Four equal legs carry a plush toy of about 0.6 kg. Each hangs from a flat belly tray and is hidden by a sleeve and a hoof of plush. Heights are from the floor.

- Top: against the tray at 40 mm. The tray's side edge is 5 mm outboard of the leg's axis, and the rest of the top overhangs it. The tray has bosses for two 2.6 mm tapping screws, one on the leg's axis and one 8 mm inboard. They are driven from below.
- The belly cloth has a round hole of 25.4 mm for the leg, from 38.5 to 40 mm.
- Bottom: on the hoof's cloth at 3.9 mm.
- The sleeve is a tube 32 mm inside, with its lower end at 13 mm; at the hoof, whose slanted rim rises from 16 to 24 mm, it should fit without slack.
- Load: 70 N sideways at the lower end, for a moment.
- 1,200,000 a year.

Screws driven from below need an open foot, so the leg is a hollow shell with a roof. It is moulded in ABS with 1.6 mm walls.

The top is 25 mm across, to pass the cloth. Lower down the leg flares to 31.6 mm. Since it widens all the way to the open end, core and cavity both draw without slides.

The flare has to fill the sleeve, so the leg is still 31.2 mm across at 24 mm, where the hoof's rim is highest, and only then narrows, to 26 mm at 30 mm. From 13 to 24 mm this leaves the sleeve 0.6 to 0.8 mm, little more than the 0.4 mm with which it passes the foot. A leg that narrowed from 9 mm up would be only 29.3 to 26.4 mm across there, with 2.7 to 5.6 mm of slack. The core's shoulder lies 0.35 mm lower than the leg's, which keeps the sloping wall at 1.6 mm.

The side load gives 70 × 36 = 2.5 N m at the roof. The tube takes it easily, at 2,530/647 = 4 MPa. The screws work harder. A push inward tips the leg about its inboard edge, where the screws have levers of only 12 and 4 mm, and the axial one pulls about 190 N. A push outward tips it about the tray's edge, with levers of 5 and 13 mm, and the inboard screw pulls about 170 N. That joint should be tested.

The roof is therefore 3 mm thick, with two 2.9 mm holes. The sprue sits on top, 10 mm outboard of the axis. There it is past the tray's edge, so its stub cannot hold the leg off its seat, and the plush hides it.

CAD program (build123d, mm):

```python
"""Leg. Open below, so that the driver reaches its two screws."""

import math
from build123d import *

PLUSH = 1.5
BELLY_Z = 40
SOLE = 2.4
WALL = 1.6
PASS_D = 2.9
LEAD_IN = 0.3
LEG_TOP_D, FOOT_D, LEG_ROOF, LEG_SCREWS = 25, 31.6, 3, (0, 8)
RIM_TOP = 24  # the highest point of the hoof's slanted rim


def turned(profile, at=(0, 0)):
    """A profile of (radius, z) revolved about an upright axis."""
    return Solid.revolve(Face(Wire.make_polygon([(r, 0, z) for r, z in profile])), 360, Axis.Z).moved(Pos(*at))


def bore(d, mouth, end, at=(0, 0), lead=LEAD_IN):
    """A hole with a lead-in at its mouth."""
    way = math.copysign(lead, end - mouth)
    return turned([(0, mouth), (d / 2 + lead, mouth), (d / 2, mouth + way), (d / 2, end), (0, end)], at)


def leg_profile(inset):
    """It fills the sleeve up to the hoof's rim. The core's shoulder lies lower, which keeps the wall even."""
    floor, top, shoulder = SOLE + PLUSH, BELLY_Z - LEG_ROOF * inset / WALL, RIM_TOP - 0.22 * inset
    return [(0, floor), (FOOT_D / 2 - inset, floor), (FOOT_D / 2 - 0.2 - inset, shoulder), (LEG_TOP_D / 2 + 0.5 - inset, shoulder + 6), (LEG_TOP_D / 2 - inset, top), (0, top)]


with BuildPart() as leg:
    add(turned(leg_profile(0)))
    chamfer(leg.edges().group_by(Axis.Z)[-1], 0.5)
    add(turned(leg_profile(WALL)), mode=Mode.SUBTRACT)
    add([bore(PASS_D, BELLY_Z, BELLY_Z - LEG_ROOF, (0, y)) for y in LEG_SCREWS], mode=Mode.SUBTRACT)

result = leg.part
```
